A worm gearbox hangs on the shaft that it drives, and a flat arm keeps it from turning. The arm's slotted end needs something fixed to bear against.

- The pin stands on the flat side of a frame post, held by an M6 bolt that passes through the post.
- The arm is 5 mm thick. Its faces lie 10 and 15 mm from the post, and its slot is 16 mm wide.
- A polyurethane bush, 12 mm bore, 16 mm outside and 9 mm long, goes between pin and arm. It must not slide off.
- The gearbox's peak output torque is 62.4 N·m and the arm is 95 mm long, so the pin sees 660 N sideways, either way.
- Sand and dust; one a year.

The pin is a stepped steel bush, clamped to the post by the M6 bolt through its 6.6 mm bore.

The foot is 18 mm across and 8 mm long, which puts the bush from 8 to 17 mm off the post. The arm, at 10 to 15 mm, then has 2 mm of bush on each side. The load acts 12.5 mm out and tries to tip the pin with 660 × 0.0125 = 8.3 N·m. The foot bears out to a radius of 8.5 mm, inside its chamfer, so that asks 1.0 kN of the bolt. Friction on the post must also hold the 660 N itself: at a coefficient of 0.15 that takes 660 / 0.15 = 4.4 kN, which decides. M6 tightened to 8 N·m gives about 8 / (0.2 × 0.006) = 6.7 kN.

The neck is 12.3 mm, so the 12 mm bush has to be stretched on and grips. At the step, 660 N on a 4.5 mm lever bends a 12.3 mm tube with a 6.6 mm bore: 2,970 / 168 = 18 MPa.

C45 bar is turned, drilled and parted off, with 0.5 mm chamfers at the ends.

CAD program (FreeCAD, mm):

```python
"""Torque pin."""

import FreeCAD as App
import Part
from FreeCAD import Vector

LEAD_IN = 0.5
CLEAR = {2: 2.4, 3: 3.4, 4: 4.5, 5: 5.5, 6: 6.6, 8: 9.0}  # ISO 273 medium
TORQUE_PIN_STEPS = [(18, 0, 8), (12.3, 8, 17)]


def half_section(points):
    """(radius, z) points, as the sketch of a revolve about Z."""
    corners = [Vector(r, 0, z) for r, z in points]
    return Part.Face(Part.makePolygon(corners + corners[:1]))


def stepped(steps, lead=LEAD_IN):
    """Half section of a shaft from (diameter, from, to) steps, chamfered at both ends."""
    points = [p for d, a, b in steps for p in ((d / 2, a), (d / 2, b))]
    (r0, z0), (r1, z1) = points[0], points[-1]
    return [(0, z0), (r0 - lead, z0), (r0, z0 + lead), *points[1:-1], (r1, z1 - lead), (r1 - lead, z1), (0, z1)]


steps = TORQUE_PIN_STEPS
bolt = 6

piece = half_section(stepped(steps)).revolve(Vector(0, 0, 0), Vector(0, 0, 1), 360)
hole = Part.makeCylinder(CLEAR[bolt] / 2, steps[-1][2] + 2, Vector(0, 0, -1))

result = piece.cut(hole)
Part.show(result)
```
